- Upper side member of a mower's frame. Crews hoist the machine by it.
- Rear neighbour: an upright 30 mm square, meeting it at 90°.
- Front neighbour: a 30 mm square member that falls away at 36°.
- The two corners are 653 mm apart, measured between the crossings of the centre lines.
- On the left-hand one, a flat bracket for a hand control is welded to the outer face, with its middle 317 mm ahead of the rear corner.
- Worst load: 481 N, half the weight of the 98 kg machine, vertically, at mid-length.
- Outdoors, wet, and coated after welding. 1,200 a year.

Half the machine's weight at the middle of a 653 mm span gives 481 × 0.653 / 4 = 78.5 N m. Square tube, 30 × 30 × 2 mm in S235, has a section modulus of about 1.9 cm³, so the stress is 41 MPa. That leaves a wide margin for a rough lift.

The 30 mm section matches both neighbours, so the corners close face to face and need no gussets or end caps. Each mitre is half the turn: 45° at the rear and 18° at the front. Both cuts slope so that the upper side is the long one, about 673 mm against 633 mm below.

Sawing is the only operation. The flat side also gives the bracket a full seat for its weld, which round tube would not.

The part in build123d (millimetres):

```python
"""Top rail."""

from math import cos, radians, sin
from build123d import *

CUT = Mode.SUBTRACT


def polar(radius, angle, about=(0, 0)):
    return about[0] + radius * cos(radians(angle)), about[1] + radius * sin(radians(angle))


TUBE, TUBE_WALL, TUBE_R = 30, 2, 3
SLOPE = 36
TAIL_Y = -412
KNEE_Y = 241
TOP_RAIL = (KNEE_Y - TAIL_Y, 45, SLOPE / 2)


def tube(length, first, last):
    """Square tube along x; the mitres make its +y side the long one."""
    with BuildPart() as part:
        with BuildSketch(Plane.YZ.offset(-TUBE)):
            RectangleRounded(TUBE, TUBE, TUBE_R)
            RectangleRounded(TUBE - 2 * TUBE_WALL, TUBE - 2 * TUBE_WALL, TUBE_R - TUBE_WALL, mode=CUT)
        extrude(amount=length + 2 * TUBE)
        split(bisect_by=Plane((0, 0, 0), z_dir=polar(1, first)))
        split(bisect_by=Plane((length, 0, 0), z_dir=polar(1, 180 - last)))
    return part.part


result = tube(*TOP_RAIL)
```
